- Two of these hold a 6.5 kg lead battery in a sheet-metal cabinet that swings on a crane.
- Datum: inner corner between the cabinet's front wall and floor; x back, y up.
- Battery: from x = 1.5 to 78.5, 167 mm high. Foam on top is squeezed to 4 mm.
- Wall stud: M6, 12 mm long, pointing back at y = 190.
- Floor stud: M6, 12 mm long, pointing up at x = 105.5.
- Both studs have a 7.5 mm collar at the root.
- The battery is changed from behind, with the studs staying in place.
- Jolts: allow three times the battery's weight, about 95 N per strap.
- 200 a year.

One folded strip can hold the battery down and back at once. It starts as a tab on the front wall, crosses the foam at 171 mm, drops down the battery's rear face at x = 78.5 and ends in a foot on the floor.

At 95 N a strip 20 mm wide and 2 mm thick is enough. It is cut by laser and bent three times, from galvanised DX51D, which needs no painting.

Removal decides the holes. The upper tab sits over a 12 mm stud and must move back by that much before it can lift. So the foot has a slot with 12 mm between its end centres, and the floor stud sits at the slot's rear end in use. With the nuts off, the strap slides back 12 mm, clears the wall stud and lifts out. Hole and slot are 8 mm wide to pass the stud collars, so the strap lies flat.

The model, in build123d:

```python
"""Battery strap. Origin on the cabinet's floor at its face; x to the back, y up."""

import math
from build123d import *

MAST_TOP = 928
SHEET, BEND_R = 1.5, 1.5
CAB_H = 432
CAB_FLOOR = MAST_TOP - CAB_H
STUD_HOLE = 8
BATTERY = (181, 77, 167)
BATTERY_Y = 3
PAD_T = 4
STRAP_W = 20
STRAP_T = 2
STRAP_TAB = 28
STRAP_SLOT = 12
STRAP_STUD_Y, STRAP_STUD_Z = BATTERY_Y + BATTERY[1] + 15 + STRAP_SLOT, CAB_FLOOR + SHEET + BATTERY[2] + PAD_T + 19
X, Y, Z = Vector(1, 0, 0), Vector(0, 1, 0), Vector(0, 0, 1)
DOWN = (Align.CENTER, Align.CENTER, Align.MAX)


def joined(turns):
    """A sketch from (start, middle, end) of each corner, joined by straight lines."""
    with BuildSketch() as sketch:
        with BuildLine():
            for (a, m, b), (c, _, _) in zip(turns, turns[1:] + turns[:1]):
                if (a - b).length > 1e-6:
                    ThreePointArc(a, m, b)
                if (b - c).length > 1e-6:
                    Line(b, c)
        make_face()
    face = sketch.face()
    return face if face.normal_at().Z > 0 else -face


def outline(*corners):
    """A polygon of corners (x, y) or (x, y, radius)."""
    points, turns = [Vector(c[0], c[1]) for c in corners], []
    for k, p in enumerate(points):
        r = corners[k][2] if len(corners[k]) > 2 else 0
        u, v = (points[k - 1] - p).normalized(), (points[(k + 1) % len(points)] - p).normalized()
        half = math.radians(u.get_angle(v)) / 2
        turns.append((p + u * (r / math.tan(half)), p + (u + v).normalized() * (r / math.sin(half) - r), p + v * (r / math.tan(half))) if r else (p, p, p))
    return joined(turns)


def folded(path, t=SHEET, r=BEND_R):
    """The section of a sheet that is folded at right angles; it lies to the left of the path."""
    points = [Vector(*p) for p in path]
    ways = [(b - a).normalized() for a, b in zip(points, points[1:])]
    right, left = [(*path[0], 0)], [(*tuple(points[0] + Z.cross(ways[0]) * t)[:2], 0)]
    for p, a, b in zip(points[1:], ways, ways[1:]):
        q, inward = p + Z.cross(a + b) * t, a.cross(b).Z > 0
        right.append((p.X, p.Y, r + t * inward))
        left.append((q.X, q.Y, r + t * (not inward)))
    return outline(*right, path[-1], tuple(points[-1] + Z.cross(ways[-1]) * t)[:2], *left[::-1])


def at(x, y, z, up=Z, along=None):
    """A place whose z is up and whose x is along."""
    return Location(Plane((x, y, z), x_dir=along or (Y if abs(up.X) > 0.9 else X), z_dir=up))


def holes(d, depth, *places):
    """Plain holes from each place down its z."""
    with Locations(*places):
        Cylinder(d / 2, depth, align=DOWN, mode=Mode.SUBTRACT)


back, top = BATTERY_Y + BATTERY[1] - SHEET, BATTERY[2] + PAD_T
with BuildPart() as strap:
    extrude(folded([(0, top + STRAP_TAB), (0, top), (back, top), (back, 0), (back + STRAP_TAB + STRAP_SLOT, 0)], STRAP_T, STRAP_T), STRAP_W / 2, both=True)
    holes(STUD_HOLE, STRAP_T, at(STRAP_T, STRAP_STUD_Z - CAB_FLOOR - SHEET, 0, X))
    with BuildSketch(Plane.XZ), Locations((STRAP_STUD_Y - SHEET - STRAP_SLOT / 2, 0)):
        SlotCenterToCenter(STRAP_SLOT, STUD_HOLE)
    extrude(amount=-STRAP_T, mode=Mode.SUBTRACT)

result = strap.part
```
